A chain wheel has to pull a spring-charging shaft round and let it run ahead. Your part joins the wheel to a pawl on the shaft. Zero is the wheel's left face.

The wheel is steel, 7.2 thick with a 34 mm bore. The part turns on the 20 mm shaft by a wrapped bush, 23 outside and 20 long. A hub fixed to the shaft ends at −0.2, and the pawl's carrier begins at 21.1. The pawl is 6 thick, at 14.6 to 20.6. It pivots 35 from the axis, and its hook pulls 27 from that pivot. Torque is up to 45 N m.

After each closing the shaft runs 267° ahead of the wheel, then must sink back freely to as little as 187° ahead. The next charge should begin soon after that. 1,200 a year.

The number of teeth follows from the sinking back. Between 267° and 187° ahead, no tooth may meet the pawl. Three teeth would put one at 240°. Two stand at 180° and 360°, so the pawl comes down free and the next tooth is as little as 7° behind it.

I turn the hub from 16MnCr5: a spigot of 33.95 for the chain wheel, then a disc 46 across, 20.8 long in all. Two gaps are milled 6.7 deep into the end face, where the pawl works. Each tooth stands from radius 19 to 23. The root has a 1.6 fillet, which leaves 2.3 of the face flat. At 21 mm, 45 N m makes about 2.1 kN, or 155 MPa on a face 6 x 2.3, which hardened steel bears easily.

A 1.5 chamfer on the spigot takes the weld. The teeth are case-hardened after welding, and the 23.03 bore is ground last, once the heat has done its work.

The part in OpenSCAD (millimetres):

```openscad
// Ratchet hub. Its axis is z, and the chain wheel's left face, the brief's zero, lies at z = 128.4.

$fn = 192;

eps = 0.01;

ORIGIN = [0, 0];

function polar(radius, angle) = radius * [cos(angle), sin(angle)];

function heading(way) = atan2(way.y, way.x);

// The point at these distances from a and b, left (1) or right (-1) of the way from a to b.
function meet(a, from_a, b, from_b, side) =
    let (span = norm(b - a))
    a + polar(from_a, heading(b - a) + side * acos((span^2 + from_a^2 - from_b^2) / (2 * span * from_a)));

PLAY = 0.05;  // comes off the spigot, so that it goes into the chain wheel
EASE = 0.03;  // goes on to the seat of the wrapped bush, so that the bush runs freely on the shaft
EDGE = 0.4;   // chamfer on turned ends and bores
CARRIER_X = 149.5;
PAWL = polar(35, 90);
PAWL_X = 143;
PAWL_REACH = 27;
RATCHET_R = 23;
RATCHET_ROOT = 19;
RATCHET_TEETH = 2;
RATCHET_SPIGOT = 34;
RATCHET_BUSH = 23 + EASE;
RATCHET_FLOOR = PAWL_X - 0.5;
RATCHET_END = CARRIER_X - 0.3;
RATCHET_FILLET = 1.6;
RATCHET_CORNER = 0.5;
CHAIN_X = 132;
TOOTH_WIDE = 7.2;
SPROCKET_X = CHAIN_X - TOOTH_WIDE / 2;

spigot = (RATCHET_SPIGOT - PLAY) / 2;
shoulder = SPROCKET_X + TOOTH_WIDE;

// Down a tooth's face to its root, and out along the ramp.
module ratchet_gap() {
    root = meet(ORIGIN, RATCHET_ROOT, PAWL, PAWL_REACH, -1);
    tip = meet(ORIGIN, RATCHET_R + 0.5, PAWL, PAWL_REACH, -1);
    face_angle = heading(tip - root);
    ramp_angle = heading(root) - 90;
    ramp = root + polar(16, ramp_angle);

    hull() {
        polygon([tip, ramp, polar(30, heading(root) - 15)]);
        // the round at the root touches both the face and the ramp
        translate(root + polar(RATCHET_FILLET / sin((face_angle - ramp_angle) / 2), (face_angle + ramp_angle) / 2))
            circle(RATCHET_FILLET);
    }
}

// The gap between two teeth, with a rounded edge all round its floor.
module pocket() {
    height = RATCHET_END - RATCHET_FLOOR + eps;
    hull()
        for (a = [0 : 7.5 : 90]) {
            rise = RATCHET_CORNER * (1 - cos(a));
            translate([0, 0, rise])
                linear_extrude(height - rise)
                    offset(delta = -RATCHET_CORNER * (1 - sin(a)))
                        ratchet_gap();
        }
}

module blank() {
    bore = RATCHET_BUSH / 2;
    rotate_extrude()
        polygon([
            [bore + EDGE, SPROCKET_X],
            [spigot - 1.5, SPROCKET_X],  // the chamfer takes the chain wheel's weld
            [spigot, SPROCKET_X + 1.5],
            [spigot, shoulder],
            [RATCHET_R, shoulder],
            [RATCHET_R, RATCHET_END - EDGE],
            [RATCHET_R - EDGE, RATCHET_END],
            [bore + EDGE, RATCHET_END],
            [bore, RATCHET_END - EDGE],
            [bore, SPROCKET_X + EDGE]
        ]);
}

difference() {
    blank();
    for (k = [0 : RATCHET_TEETH - 1])
        rotate([0, 0, k * 360 / RATCHET_TEETH])
            translate([0, 0, RATCHET_FLOOR])
                pocket();
}
```
